- A pipette holder has fixed hooks for noses 116 mm long. Folded down, this part makes it fit 80 mm noses; folded up, it is out of the way. It must stay put in both positions and be moved by two fingers at the end nearest the operator.
- Datum: middle of the nose, at its ledges. "Behind" is towards the holder.
- Short nose: 17 mm thick, with 3 mm ledges at both ends. It enters leaning by up to 21°, is swung upright, and must not slip out forwards.
- Hinge: 2.5 mm pins, 16.5 mm behind and 2.5 mm up, in ears 96.2 mm apart.
- Hooks: side walls 116.3 mm apart, front barbs 106.3 mm apart. Their tongues, 11 to 14.5 mm behind, reach in to 41 mm from the middle, with tops at ledge height.
- Raised: the holder's recess is 19 mm behind, a long pipette's back 8.5 mm behind. The recess's side walls are 116.3 mm apart, like the hooks'.
- Detent holes, 2 mm wide, in the side walls farther from the operator: for the raised position in the recess, 12 mm behind and 21.5 mm up; for the lowered one in the hook, 2.5 mm in front and 2 mm down.
- Load: an estimated 80 N down on the pipette from a stalled lift.
- Alcohol wiping; 400 a year.

Raised, the lever has 10.5 mm between recess and pipette, so it is 10 mm thick. Lowered, it must offer its seat at ledge height although its hinge lies above that. The seat is therefore sunk 5 mm below a 3 mm rim, and the part near the hinge is stepped to rest on the hooks' tongues.

The mouth is 80.3 mm long for the 80 mm nose and 19.5 mm deep for its 17 mm, which leaves room to enter leaning. Barbs 5 mm long close its front corners.

Only the jaw farther from the operator has a wing. It reaches to 0.3 mm from the hook's side wall and carries a ball plunger that snaps in at both positions. The nearer jaw is left bare for the fingers.

The jaws are thinnest beside the hinge, 7.85 x 5 mm. With 80 N acting 11 mm beyond, each sees 440 / 32.7 = 13 MPa. I mill the lever from 6061 aluminium.

The part in build123d (millimetres):

```python
"""Width lever. Drawn raised, with the origin on the hinge axis midway between the ears, 16.5 mm behind the brief's datum and 2.5 mm above it; x points away from the holder, y away from the operator. Lowered, its rim lies above the hooks and its sunk seat level with them; the jaw nearer the operator is pinched by hand, the farther one carries the detent on a wing."""

from build123d import *

LEAD_IN = 0.8
HOLDER_L = 132
HOOK_T, HOOK_W, HOOK_TIP, HOOK_BARB = 5, 8, 17, 5
NOSE_W = 17
WIDE_NOSE = 116
NARROW_NOSE = 80
NOSE_PLAY = 0.3
SEAT_BACK = -11
WIDE_SEAT, NARROW_SEAT = (WIDE_NOSE + NOSE_PLAY) / 2, (NARROW_NOSE + NOSE_PLAY) / 2
PIN_X = -16.5
FLAP_PIN = 2.5
FLAP_RIM = 3
FLAP_DETENT = (4.5, 19)
FLAP_LEAD = 12
FLAP_HALF = NARROW_NOSE / 2 + HOOK_W
JOURNAL_PLAY = 0.03
KEY_HOLE = 2.4
PITCH = {2: 0.4, 3: 0.5, 4: 0.7, 5: 0.8}
FORE = (0, -1, 0)
AFT = (0, 1, 0)
CUT = Mode.SUBTRACT
BELOW = (Align.CENTER, Align.CENTER, Align.MAX)


def facing(way, *points):
    """Places at the points, each with its z along the way."""
    return [Plane(point, z_dir=way).location for point in points]


def about(middle, size):
    return middle - size / 2, middle + size / 2


WIDTH_DETENT = facing(AFT, (FLAP_DETENT[0], WIDE_SEAT, FLAP_DETENT[1]))


def block(x, y, z, mode=Mode.ADD):
    with Locations((min(x), min(y), min(z))):
        Box(*(abs(b - a) for a, b in (x, y, z)), align=Align.MIN, mode=mode)


def outline(*corners):
    """A face through corners (u, v) or (u, v, radius)."""
    with BuildSketch(mode=Mode.PRIVATE) as sketch:
        points = [corner[:2] for corner in corners]
        clockwise = Face(Wire.make_polygon(points)).normal_at().Z < 0
        Polygon(points[::-1] if clockwise else points, align=None)
        for u, v, radius in (corner for corner in corners if len(corner) == 3):
            fillet(sketch.vertices().sort_by_distance((u, v, 0))[0], radius)
    return sketch.sketch


def symmetric(*half):
    return outline(*half, *[(-u, *rest) for u, *rest in reversed(half)])


def panel(u, v, radius):
    return outline((u[0], v[0], radius), (u[1], v[0], radius), (u[1], v[1], radius), (u[0], v[1], radius))


def prism(face, span, plane=Plane.XY, taper=0, mode=Mode.ADD):
    return extrude(plane.offset(span[0]) * face, span[1] - span[0], taper=taper, mode=mode)


def drilled(places, d, depth):
    with Locations(*places):
        Cylinder(d / 2, depth, align=BELOW, mode=CUT)


def tapped(places, d, depth):
    """Blind threads, with the tap drill three pitches deeper."""
    drilled(places, d, depth)
    drilled(places, d - PITCH[d], depth + 3 * PITCH[d])


def lever_mouth():
    return panel((-NARROW_SEAT, NARROW_SEAT), (FLAP_LEAD, NOSE_W / 2 - PIN_X), 1.7)


(back, seat), near, far, tip = about(0, HOOK_T), SEAT_BACK - PIN_X, NOSE_W / 2 - PIN_X, HOOK_TIP - PIN_X
barb, wing, wall, (low, high) = NARROW_SEAT - HOOK_BARB, WIDE_SEAT - 0.3, FLAP_HALF - FLAP_RIM, about(FLAP_DETENT[1], HOOK_W)
with BuildPart() as lever:
    face = symmetric((NARROW_NOSE / 2, 2, 1.7), (NARROW_NOSE / 2, back), (FLAP_HALF, back), (FLAP_HALF, low, 1.7), (wing, low, 1.5), (wing, high, 1.5), (FLAP_HALF, high, 1.7),
                     (FLAP_HALF, tip, 8), (barb, tip, 4.5), (barb, far, 1), (NARROW_SEAT, far, 1.7), (NARROW_SEAT, near, 1.7))
    prism(face, (back, seat + HOOK_T), Plane.YZ)
    # Step over the hooks' tongues, room for the thumb, and the seat with its lead-in
    block((seat, seat + HOOK_T), about(0, HOLDER_L), (back, near + 1), CUT)
    block((back, seat + HOOK_T), (-WIDE_SEAT, -FLAP_HALF), (0, tip), CUT)
    prism(symmetric((wall, near + 1.8, 2.5), (wall, tip - FLAP_RIM, 5)), (back, seat), Plane.YZ, mode=CUT)
    prism(lever_mouth(), (seat + LEAD_IN, seat), Plane.YZ, taper=-45, mode=CUT)
    drilled(facing(FORE, (0, -FLAP_HALF, 0)), FLAP_PIN + JOURNAL_PLAY, 2 * FLAP_HALF)  # through, so that the pins can be driven out
    tapped(WIDTH_DETENT, 4, 10.5)
    drilled(WIDTH_DETENT, KEY_HOLE, WIDE_SEAT)

result = lever.part
```
